Closes the 100 °C oven of a vacuum gauge and carries the circuit boards in front of it. Yearly quantity: 3,000.

Positions are from the oven's axis, x and y in mm:
- The aluminium oven has a 54.4 mm bore, 5 mm deep, ending at a shoulder that narrows to 53 mm. The part must end flush with the rim.
- Three 2.7 mm holes pierce the oven's wall 2.5 mm below the rim, at 30°, 150° and 270°, for M2.5 × 5 screws.
- Three insulating columns with M3 studs 5 mm long stand at (0, 23.8) and (±16.66, −17). Nothing may stick out below.
- A seven-wire harness, soldered in a row 9.6 mm long, rises at (−17, 0) and must pass through.
- A cable tug pulls 50 N on each of the two lower columns. A push on the case puts up to 117 N sideways on the columns, 19.4 mm above the part.

The column studs are 5 mm long and so is the recess, so a 5 mm plate takes the full thread and ends flush. The same thickness leaves room for M2.5 threads in the edge, with 1.25 mm of metal above and below each.

It is 6061 aluminium, like the oven, so both grow together and the lid is heated through the rim. I turn it to 54.3 mm, 0.05 mm a side inside the bore, with a 0.3 mm chamfer on the lower edge to clear the corner at the shoulder.

The edge holes are threaded 5 mm deep, with the tap drill 1.5 mm deeper. They lie more than 40° from the column holes, so the two sets don't meet. Three M3 holes take the columns. A 13 mm hole at (−17, 0) passes the harness row with over 1 mm to spare at each end.

CAD program (FreeCAD, mm):

```python
"""Can lid."""

import FreeCAD as App
import Part
from FreeCAD import Vector

PLAY, EDGE = 0.1, 0.3
DSUB_Y = -17
POST_PITCH = 33.32
LID_D = 54.4
LID_T = 5
LID_TAP = 5
CABLE_AT = (-17, 0)
CABLE_HOLE = 13
COLUMN_Y = 23.8
THIRDS = (30, 150, 270)
POSTS = [(k * POST_PITCH / 2, DSUB_Y) for k in (-1, 1)]
COLUMNS = [(0, COLUMN_Y), *POSTS]  # the cable pulls on the two at POSTS


def rod(d, z0, z1):
    return Part.makeCylinder(d / 2, z1 - z0, Vector(0, 0, z0))


def radial(r, angle, z):
    """A place on a wall, with its z pointing outward."""
    turn = App.Placement(Vector(0, 0, 0), App.Rotation(Vector(0, 0, 1), angle))
    return turn * App.Placement(Vector(r, 0, z), App.Rotation(Vector(0, 1, 0), 90))


lid = rod(LID_D - PLAY, 0, LID_T)
lid = lid.makeChamfer(EDGE, [e for e in lid.Edges if e.CenterOfMass.z < 0.01])

holes = [rod(CABLE_HOLE, 0, LID_T).translated(Vector(*CABLE_AT, 0))]
holes += [rod(3, 0, LID_T).translated(Vector(x, y, 0)) for x, y in COLUMNS]
for a in THIRDS:
    place = radial(LID_D / 2, a, LID_T / 2).toMatrix()
    holes.append(rod(2.5, -LID_TAP, 0).transformed(place))
    holes.append(rod(2.05, -LID_TAP - 1.5, 0).transformed(place))

for hole in holes:
    lid = lid.cut(hole)

result = lid.removeSplitter()
Part.show(result)
```
